One piece is to return four toy keys and close their contacts. Heights are from the face of the circuit board it lies on.

Board outline, mirrored about X 0: (14, −6), (19, −3.6), (31, 0), (36, 0), (36, 12.5), (17.3, 12.5), (17.3, 11.5). Open contact combs, about 3 mm across, lie at (±8.3, 0) and (±24.5, 5.2), centred under the keys. Each key's plunger, 4 mm across, rests at height 5.0 and travels 1.2 mm. Two feet per key, 6.2 to 7.2 mm to the left and right of its axis and 2.6 mm wide, must land on the bare board. Solder joints stand at (±1.27, 9.2). Cover ribs hold the ends down at X ±34.5, height 1.0. Up to that height, stops stand 0.1 mm outside the board's outline: at X ±34.5 on the lower edge, at X ±16.4 and ±32 on the upper. Those at ±16.4 also stand against the steps at X ±17.3, and so hold it sideways.

Aim for about 2 N a press and a clear return. Bought conductive pills, 3 × 0.5 mm, are available. 100,000 a year, indoors.

Spring and contact carrier can be one sheet of silicone, which keeps its spring over many presses. It is pressed in a closed mould over four bought carbon pills laid in pockets, so no pill has to be glued.

The sheet is 1 mm thick, fills the height under the cover's ribs and takes the board's outline, so it is located without pins. Over each comb stands a dome 10 mm across at its foot, with a sloping wall of about 0.7 mm that buckles and springs back. Whether it gives the 2 N is to be tested on first mouldings.

The air under a dome needs a way out. Without one, where the foot seals on the board, trapped air adds about 1.3 N by the time the pill touches, and air that has leaked out holds the dome back on its return. So a groove 1.5 mm wide and 0.3 mm deep runs in the underside from each dome to both of its windows.

A 4.6 mm post on each dome reaches height 5.2. That is 0.2 mm above the resting plunger, so the key doesn't rattle. The pill hangs 0.9 mm over its comb as moulded and about 0.7 mm under the resting key, and closes it before the key's stroke ends.

Windows 3.4 mm wide beside the domes let the keys' feet through to the board. A 7 mm wide notch in the upper edge clears the solder joints.

CAD program (CadQuery, mm):

```python
"""Key mat. Each dome is moulded over a carbon pill, which bridges a comb of the key board.
The board's face, from which the brief counts heights, lies at Z -11.2."""

import math
import cadquery as cq

KEY_TRAVEL = 1.2
INNER_KEY, OUTER_KEY = (8.3, 0), (24.5, 5.2)  # the right-hand keys' axes
KEYS = [(-OUTER_KEY[0], OUTER_KEY[1]), (-INNER_KEY[0], INNER_KEY[1]), INNER_KEY, OUTER_KEY]
KEY_BOARD = [(14, -6), (19, -3.6), (31, 0), (36, 0), (36, 12.5), (17.3, 12.5), (17.3, 11.5)]  # its right half
MAT_T = 1
MAT_Z = -10.2
MAT_TOP = -6.2
KEY_WIRE_Y = 9.2
PILL_D, PILL_T, PILL_Z = 3, 0.5, MAT_Z - MAT_T + KEY_TRAVEL - 0.3  # carbon contacts


def slope(angle):
    return math.tan(math.radians(angle))


def other_side(points):
    """The same points mirrored about the Y axis, running back."""
    return [(-x, y) for x, y in reversed(points)]


def turned(*points):
    """The (radius, z) outline revolved about Z."""
    return cq.Workplane("XZ").polyline(points).close().revolve(360, (0, 0, 0), (0, 1, 0))


def at_keys(body):
    """A copy of the body on each key's axis."""
    return cq.Workplane("XY").pushPoints(KEYS).eachpoint(lambda loc: body.val().moved(loc))


def posts(d, z0, z1):
    """A round boss or bore on each key's axis."""
    return cq.Workplane("XY", origin=(0, 0, z0)).pushPoints(KEYS).circle(d / 2).extrude(z1 - z0)


def mat_dome(inset=0):
    base = MAT_Z - MAT_T
    return turned(
        (0, base - inset),
        (5 - 1.25 * inset, base - inset),
        (5 - 1.25 * inset, MAT_Z - 0.4 * inset),
        (2.9 - 0.8 * inset, MAT_Z + 2.6 - 0.9 * inset),
        (0, MAT_Z + 2.6 - 0.9 * inset),
    )


base = MAT_Z - MAT_T
below = cq.Workplane("XY", origin=(0, 0, base - 1))

mat = (
    cq.Workplane("XY", origin=(0, 0, base))
    .polyline(KEY_BOARD + other_side(KEY_BOARD))
    .close()
    .extrude(MAT_T)
    .edges("|Z")
    .edges(cq.selectors.BoxSelector((-18, 11, base - 1), (18, 12, MAT_Z + 1)))
    .fillet(0.5)
)
mat = mat.union(at_keys(mat_dome()))
mat = mat.union(posts(4.6, MAT_Z + 2.3, MAT_TOP + 0.2))
mat = mat.cut(at_keys(mat_dome(0.6)))

holder_r, holder_top, holder_end = (PILL_D + 1) / 2, MAT_Z + 2.3, PILL_Z + PILL_T / 2
pill_holder = turned(
    (0, holder_end),
    (holder_r - (holder_top - holder_end) * slope(2), holder_end),
    (holder_r, holder_top),
    (0, holder_top),
)
mat = mat.union(at_keys(pill_holder))
mat = mat.cut(posts(PILL_D, PILL_Z, PILL_Z + PILL_T))

# clears the leads' solder
y0, y1 = KEY_WIRE_Y - 2.2, 14
mat = mat.cut(below.center(0, (y0 + y1) / 2).rect(7, y1 - y0).extrude(MAT_T + 2).edges("|Z").fillet(1))

# for the keys' feet
for side in (1, -1):
    windows = [(x + side * (5.7 + 8.4) / 2, y) for x, y in KEYS]
    mat = mat.cut(below.pushPoints(windows).rect(8.4 - 5.7, 3.4).extrude(MAT_T + 2))

# grooves that vent each dome into both of its windows
mat = mat.cut(below.pushPoints(KEYS).rect(12, 1.5).extrude(1.3))

result = mat
```
